When the lifting deck comes down it should land softly and quietly on four supports. At each support, a steel tube in the deck frame, 40 mm wide with corners of 6 mm radius, comes down on the flat top of a plastic guide block. A steel post of 24 mm hangs from the tube's middle and slides in the block.

Measured from the post's axis, the block's top reaches 36 mm to either side along the tube, and 23 mm one way and 17 mm the other across it. Its bore opens to 27 mm at the top. The block's height can still be set to suit your piece.

If somebody loads the lowered deck with the full 454 kg, each support carries about 1.3 kN. Oil mist from nearby hydraulics is possible. 200 needed a year.

A flat pad does this, cut from 6 mm NBR sheet, which stands oil. It is bonded under the tube, so it rises with the deck and can't wander off the block.

At 64 × 36 mm it stays inside the tube's 40 mm width and the block's 72 mm length. On the block's short side it overhangs by 1 mm, beyond the tube's flat, so no bearing area is lost. The hole is 26 mm, 1 mm clear of the post all round, so the pad slips up over the post easily when it is bonded on. After that the two move together.

About 1200 mm² lies between the tube's flat and the block. Under 1.3 kN that is roughly 1.1 N/mm², low enough for solid rubber. Corners are rounded to 4 mm so that they don't start to peel.

The part in build123d (millimetres):

```python
"""Rest pad."""

from build123d import *

CENTRE = [(0, 0)]
GUIDE_D = 25
REST_T = 6


def slab(wide, deep, z0, z1, r=0, places=CENTRE, plane=Plane.XY, mode=Mode.ADD):
    with BuildSketch(plane.offset(z0)) as outline:
        with Locations(*places):
            RectangleRounded(wide, deep, r) if r else Rectangle(wide, deep)
    extrude(outline.sketch, z1 - z0, dir=plane.z_dir, mode=mode)


def boss(d, z0, z1, places=CENTRE, plane=Plane.XY, mode=Mode.ADD):
    with BuildSketch(plane.offset(z0)) as outline:
        with Locations(*places):
            Circle(d / 2)
    extrude(outline.sketch, z1 - z0, dir=plane.z_dir, mode=mode)


def holes(d, z0, z1, places=CENTRE, plane=Plane.XY):
    boss(d, z0, z1, places, plane, Mode.SUBTRACT)


with BuildPart() as pad:
    slab(64, 36, 0, REST_T, 4)
    holes(GUIDE_D + 1, 0, REST_T)

result = pad.part
```
